- Underside of a folding mini quadcopter: holds the battery and carries four arm pivots.
- Datum: centre of the rotor square, on the floor; nose toward -y. Sizes in mm.
- Frame sits on top at z 23.5.
- Arms: 3.4 bores at (±25.8, ±31), undersides z 23.7. Frame bosses above start at z 30.35, with 3.15 recesses and 1.4 screws.
- Under each arm, a sprung 45° ridge 3.3 to 4.2 from the pivot must click open (36° ahead of or behind x) and folded 126° inward.
- Each motor's two leads, 0.7 thick, run inward over the ear in line with the open arm, and must stay clear of the frame's walls.
- Battery, 22.8 wide, slides in from the tail: y -19.9 to 33, z 12.05 to 23.2. Two grips at its sides, beyond x ±9.3, run on to y 41. Its floor groove, 1.9 wide and 2.5 deep, lies at x 6 and runs from its front to y -8.55.
- Ground camera, 6 x 6, lens 4, at y -24.1.
- Canopy screws, heads 2.7, at (±14, -17.5) and (±14, 14).
- Load: 20 N up, 25 from any pivot.
- 200,000 a year.

Pivots, battery bay and latch all belong to one piece, so I mould it in ABS with 1.0 mm walls.

- Each ear carries a 3.2 mm post for the 3.4 mm bore. Its end enters the frame's recess, so the post is held at both ends against the 20 N load.
- Grooves 0.35 mm deep, at 0° and 126°, take the arm's ridge.
- The latch is a 14 x 1.6 mm tongue cut from the floor, with a 0.8 mm hook behind the battery. It saves a spring. A bridge 1.0 mm below limits its bend; a slide forms that gap.
- A rib 1.2 mm wide and 2.2 mm high enters the battery's groove and refuses a pack that is turned over.
- Four wells let the canopy screws in from below. They also guide the battery's sides.
- A 6.2 mm square pocket seats the ground camera over a hole for its lens. A solid block under this pocket is up to 3 mm thick round the hole, against 1.0 mm walls, so it sinks and slows the moulding. I therefore core it from below with a 6.0 mm square opening up to z 14.2, which leaves a 1.0 mm seat with the lens hole in it, and 1.1 mm walls at its sides.

CAD program (FreeCAD, mm):

```python
"""Lower shell."""

import math
import FreeCAD as App
import Part
from FreeCAD import Vector

WALL, INSIDE_R = 1.0, 0.4
DRAFT, RIB_DRAFT = 1.0, 0.6
PLAY = 0.1                                  # half the gap between battery and hook
PILOT_D = 1.15
CLEAR_D = 1.6
PIVOT_SCREW = 5
BELLY = 11
EAR_BOTTOM = 21.5
SPLIT = 23.5
FLOOR = BELLY + WALL
ARM_BOTTOM = 23.7
SEAM = 24.9
LINTEL = 30.35
PIVOT_X = 25.8
PIVOT_Y = 31
SPREAD = 36
FOLD = 126
WAIST = 17.2
HULL = [(14.2, -28.9), (WAIST, -20), (WAIST, 18), (14.2, 32.6)]
FLANK, BILGE_R = 4, 0.8
SHELL_SCREWS = [(s * 14, y) for y in (-17.5, 14) for s in (1, -1)]
WELL_D = 3.1
VENTS, VENT_Y, VENT_PITCH, VENT = 5, 0.6, 3.6, (21, 2.2)
BOW_VENTS = (5, 1.7, 3, 3, 9, -24.2)
EAR_R = 4.8
EAR_EDGE = 1.2
EAR_REACH = 17
POST_D = 3.2
SPIGOT = 0.7
EAR_SEAT = 32.05
TONGUE_TIP = 3.3
EAR_T = 1.3
SLIT = 1.0
FORK_X, FORK_GAP, FORK_D, FORK_TOP = -11.6, 1.0, 1.3, 27  # guides the leads on the lower ear
RIDGE_L = 0.9
GROOVE = 0.35
MODULE_W = 6.0
LENS_D = 4.0
DOWN_CAMERA_Y, DOWN_CAMERA_SEAT = -24.1, BELLY + 4.2
PACK_W = 22.8
PACK_FRONT = -19.9
PACK_REAR = 33
PACK_PLAY = 0.15
BAY_KEY_X = 6
BAY_KEY_L = 11
BAY_KEY_W = 1.2
BAY_KEY_H = 2.2
LATCH_W, LATCH_T, LATCH_ROOT, LATCH_PAD, LATCH_END, HOOK_H, HOOK_L = 14, 1.6, 21, 9, 39.5, 0.8, 2.2
BRIDGE_Y, BRIDGE_W, BRIDGE_T, BRIDGE_GAP, RAIL_W, TAB_RISE = 28.7, 2.9, 1.3, 1.0, 1.2, 0.25  # stops the latch before it yields

UP = Vector(0, 0, 1)


def tan(angle):
    return math.tan(math.radians(angle))


def polygon(points):
    return Part.makePolygon(points + points[:1])


def plan(half, z, inset=0.0):
    """An outline at height z that is symmetric about x = 0."""
    corners = [Vector(x, y, z) for x, y in half] + [Vector(-x, y, z) for x, y in reversed(half)]
    normals = []
    for i, corner in enumerate(corners):
        side = corners[(i + 1) % len(corners)] - corner
        normals.append(Vector(side.y, -side.x, 0).normalize())
    points = []
    for i, corner in enumerate(corners):
        before, after = normals[i - 1], normals[i]
        points.append(corner - (before + after) * (inset / (1 + before.dot(after))))
    return polygon(points)


def oblong(x0, x1, y0, y1, z, radius=0.0):
    if not radius:
        return polygon([Vector(x0, y0, z), Vector(x1, y0, z), Vector(x1, y1, z), Vector(x0, y1, z)])
    r = radius
    return Part.Wire([
        Part.makeLine(Vector(x0 + r, y0, z), Vector(x1 - r, y0, z)),
        Part.makeCircle(r, Vector(x1 - r, y0 + r, z), UP, 270, 360),
        Part.makeLine(Vector(x1, y0 + r, z), Vector(x1, y1 - r, z)),
        Part.makeCircle(r, Vector(x1 - r, y1 - r, z), UP, 0, 90),
        Part.makeLine(Vector(x1 - r, y1, z), Vector(x0 + r, y1, z)),
        Part.makeCircle(r, Vector(x0 + r, y1 - r, z), UP, 90, 180),
        Part.makeLine(Vector(x0, y1 - r, z), Vector(x0, y0 + r, z)),
        Part.makeCircle(r, Vector(x0 + r, y0 + r, z), UP, 180, 270),
    ])


def loft(first, last):
    return Part.makeLoft([first, last], True, True)


def rib(x0, x1, y0, y1, z0, z1, radius=0.0):
    """A block or pocket that narrows from z0 to z1."""
    d = abs(z1 - z0) * tan(RIB_DRAFT)
    return loft(oblong(x0, x1, y0, y1, z0, radius),
                oblong(x0 + d, x1 - d, y0 + d, y1 - d, z1, radius - d if radius else 0))


def peg(d, z0, z1, draft=RIB_DRAFT, x=0, y=0):
    """A post or hole that narrows from z0 to z1."""
    height = abs(z1 - z0)
    base, direction = Vector(x, y, z0), Vector(0, 0, z1 - z0)
    if draft:
        return Part.makeCone(d / 2, d / 2 - height * tan(draft), height, base, direction)
    return Part.makeCylinder(d / 2, height, base, direction)


def lengthwise(corners, x0, x1):
    """A side view of (y, z) corners, drawn across from x0 to x1."""
    side = polygon([Vector(x0, y, z) for y, z in corners])
    return Part.Face(side).extrude(Vector(x1 - x0, 0, 0))


def slot(length, width, x, y, z, height, angle=0):
    """A slot with its middle at (x, y), drawn up from z."""
    half, r = (length - width) / 2, width / 2
    outline = Part.Wire([
        Part.makeLine(Vector(-half, -r, 0), Vector(half, -r, 0)),
        Part.Arc(Vector(half, -r, 0), Vector(half + r, 0, 0), Vector(half, r, 0)).toShape(),
        Part.makeLine(Vector(half, r, 0), Vector(-half, r, 0)),
        Part.Arc(Vector(-half, r, 0), Vector(-half - r, 0, 0), Vector(-half, -r, 0)).toShape(),
    ])
    solid = Part.Face(outline).extrude(Vector(0, 0, height))
    solid.Placement = App.Placement(Vector(x, y, z), App.Rotation(UP, angle))
    return solid


def louvres(length, width, pitch, count, x, y, z):
    """A row of slots along y with its middle at (x, y)."""
    return [slot(length, width, x + (i - (count - 1) / 2) * pitch, y, z, WALL, 90) for i in range(count)]


def at_ears(feature):
    """A feature of the front left ear, at all four."""
    mirrored = feature.mirror(Vector(0, 0, 0), Vector(0, 1, 0))
    ears = [
        (feature, PIVOT_X, -PIVOT_Y, -SPREAD),  # x runs along the open arm, y to the side that it folds to
        (mirrored, -PIVOT_X, -PIVOT_Y, 180 + SPREAD),
        (mirrored, PIVOT_X, PIVOT_Y, SPREAD),
        (feature, -PIVOT_X, PIVOT_Y, 180 - SPREAD),
    ]
    return [f.transformed(App.Placement(Vector(x, y, 0), App.Rotation(UP, angle)).toMatrix()) for f, x, y, angle in ears]


def ear_plan(radius, reach, z):
    sides = Part.makePolygon([Vector(0, radius, z), Vector(-reach, radius, z), Vector(-reach, -radius, z), Vector(0, -radius, z)])
    tip = Part.Arc(Vector(0, -radius, z), Vector(radius, 0, z), Vector(0, radius, z)).toShape()
    return Part.Wire(sides.Edges + [tip])


def ear_block(radius, reach, z0, z1):
    """The ear's plan drawn up or down from z0 to z1, narrowing on the way."""
    d = abs(z1 - z0) * tan(DRAFT)
    return loft(ear_plan(radius, reach, z0), ear_plan(radius - d, reach - d, z1))


BAY_X, MOUTH_X = PACK_W / 2 + PACK_PLAY, PACK_W / 2 + 2 * PACK_PLAY
HOOK_Y = PACK_REAR + 2 * PLAY
LATCH_Z, RAIL_X = FLOOR - LATCH_T, LATCH_W / 2 + SLIT


def ridge(crest, x0, x1):
    """The detent, with flanks at 45 degrees."""
    half, height = 0.12, ARM_BOTTOM - crest
    return lengthwise([(-half, crest), (half, crest), (half + height, ARM_BOTTOM), (-half - height, ARM_BOTTOM)], x0, x1)


ear = ear_block(EAR_R, EAR_REACH, SPLIT, EAR_BOTTOM)
ear = ear.makeFillet(EAR_EDGE, [e for e in ear.Edges
                                if e.CenterOfMass.z < EAR_BOTTOM + 0.1 and e.CenterOfMass.x > -EAR_REACH + 1])
ear = ear.cut(ear_block(EAR_R - 1.4, EAR_REACH + 1, EAR_BOTTOM, SPLIT - EAR_T))
post = peg(POST_D, SPLIT, LINTEL + SPIGOT)
post = post.makeChamfer(0.2, [e for e in post.Edges if e.BoundBox.ZMin > LINTEL])
ear = ear.fuse(post).removeSplitter()
ear = ear.cut(peg(PILOT_D, LINTEL + SPIGOT, EAR_SEAT - PIVOT_SCREW - 0.8))
ear = ear.cut(peg(1.3, EAR_BOTTOM, SEAM))
for angle in (0, FOLD):  # the detent's grooves, open and folded
    groove = ridge(SPLIT - GROOVE, TONGUE_TIP - 0.2, TONGUE_TIP + 0.2 + RIDGE_L)
    ear = ear.cut(groove.rotated(Vector(0, 0, 0), UP, angle))
for side in (1, -1):  # keeps the leads from under the frame's walls
    y = side * (FORK_GAP + FORK_D) / 2
    ear = ear.fuse(peg(FORK_D, SPLIT, FORK_TOP, x=FORK_X, y=y))
    ear = ear.fuse(peg(FORK_D - 2 * (FORK_TOP - SPLIT) * tan(RIB_DRAFT), FORK_TOP, FORK_TOP + 0.5, draft=30, x=FORK_X, y=y))
ear = ear.removeSplitter()

hull = loft(plan(HULL, SPLIT), plan(HULL, BELLY, (SPLIT - BELLY) * tan(FLANK)))
hull = hull.makeFillet(BILGE_R, [e for e in hull.Edges if e.BoundBox.ZMax < BELLY + 0.1])

bay = loft(plan(HULL, SPLIT, WALL), plan(HULL, FLOOR, WALL + (SPLIT - FLOOR) * tan(FLANK)))
bay = bay.makeFillet(INSIDE_R, [e for e in bay.Edges if e.BoundBox.ZMax < FLOOR + 0.1])

for x, y in SHELL_SCREWS:  # wells for the screws; they also guide the pack
    x0, x1 = sorted((x, math.copysign(WAIST, x)))
    well = peg(2 * (SHELL_SCREWS[0][0] - BAY_X), FLOOR, SPLIT, x=x, y=y)
    well = well.fuse(rib(x0, x1, y - 2.6, y + 2.6, FLOOR, SPLIT)).removeSplitter()
    bay = bay.cut(well)

shell = hull.multiFuse(at_ears(ear)).removeSplitter()
shell = shell.cut(bay)
shell = shell.cut(rib(-MOUTH_X, MOUTH_X, 20, 40, SPLIT, FLOOR))  # the bay's mouth
for x, y in SHELL_SCREWS:
    shell = shell.cut(peg(WELL_D, BELLY, SPLIT - WALL, x=x, y=y))
    shell = shell.cut(peg(CLEAR_D, SPLIT - WALL, SPLIT, 0, x, y))
shell = shell.removeSplitter()
shell = shell.fuse(rib(-9, 9, PACK_FRONT - WALL, PACK_FRONT + 0.05, FLOOR, DOWN_CAMERA_SEAT + 1.5))  # the pack's stop

# seat of the downward camera
half, y = MODULE_W / 2 + 0.1, DOWN_CAMERA_Y
shell = shell.fuse(rib(-half - WALL, half + WALL, y - half - 0.3, y + half + 0.6, FLOOR, DOWN_CAMERA_SEAT + 1.5)).removeSplitter()
shell = shell.cut(rib(-half, half, y - half, y + half, DOWN_CAMERA_SEAT + 1.5, DOWN_CAMERA_SEAT))
shell = shell.cut(peg(LENS_D + 0.3, DOWN_CAMERA_SEAT, BELLY, y=y))
half = MODULE_W / 2
shell = shell.cut(rib(-half, half, y - half, y + half, BELLY, DOWN_CAMERA_SEAT - WALL))  # cored from below, so that the block doesn't sink

shell = shell.fuse(rib(BAY_KEY_X - BAY_KEY_W / 2, BAY_KEY_X + BAY_KEY_W / 2, PACK_FRONT - WALL / 2, PACK_FRONT + BAY_KEY_L,
                       FLOOR, FLOOR + BAY_KEY_H, radius=0.5)).removeSplitter()

for i in range(VENTS):  # vents
    shell = shell.cut(slot(*VENT, 0, VENT_Y + (i - (VENTS - 1) / 2) * VENT_PITCH, BELLY, WALL))
*row, x, y = BOW_VENTS
for side in (1, -1):
    for vent in louvres(*row, side * x, y, BELLY):
        shell = shell.cut(vent)

start, end, sole = LATCH_ROOT - LATCH_PAD, BRIDGE_Y + BRIDGE_W, LATCH_Z - BRIDGE_GAP - BRIDGE_T
shell = shell.fuse(lengthwise([(start - 2, BELLY), (start, LATCH_Z), (LATCH_ROOT + SLIT, LATCH_Z), (LATCH_ROOT + SLIT, BELLY)],
                              -MOUTH_X, MOUTH_X)).removeSplitter()  # the latch's stiff root
for side in (1, -1):  # its slits
    shell = shell.cut(slot(LATCH_END - LATCH_ROOT, SLIT, side * (LATCH_W + SLIT) / 2, (LATCH_ROOT + LATCH_END) / 2, LATCH_Z, LATCH_T, 90))
shell = shell.fuse(lengthwise([
    (LATCH_ROOT, LATCH_Z), (BRIDGE_Y, LATCH_Z), (LATCH_END, LATCH_Z + TAB_RISE), (LATCH_END, FLOOR - 0.4), (HOOK_Y + HOOK_L, FLOOR),  # the hook has a 24 degree lead-in
    (HOOK_Y + 0.4, FLOOR + HOOK_H), (HOOK_Y, FLOOR + HOOK_H), (HOOK_Y, FLOOR), (LATCH_ROOT, FLOOR)], -LATCH_W / 2, LATCH_W / 2)).removeSplitter()
for side in (1, -1):  # two rails carry the root and the bridge
    shell = shell.fuse(lengthwise([(start, LATCH_Z), (BRIDGE_Y - 4, sole), (end, sole), (end, BELLY + WALL / 2), (start, BELLY + WALL / 2)],
                                  side * RAIL_X, side * (RAIL_X + RAIL_W)))
shell = shell.fuse(Part.makeBox(2 * RAIL_X, BRIDGE_W, BRIDGE_T, Vector(-RAIL_X, BRIDGE_Y, sole)))

result = shell.removeSplitter()
Part.show(result)
```
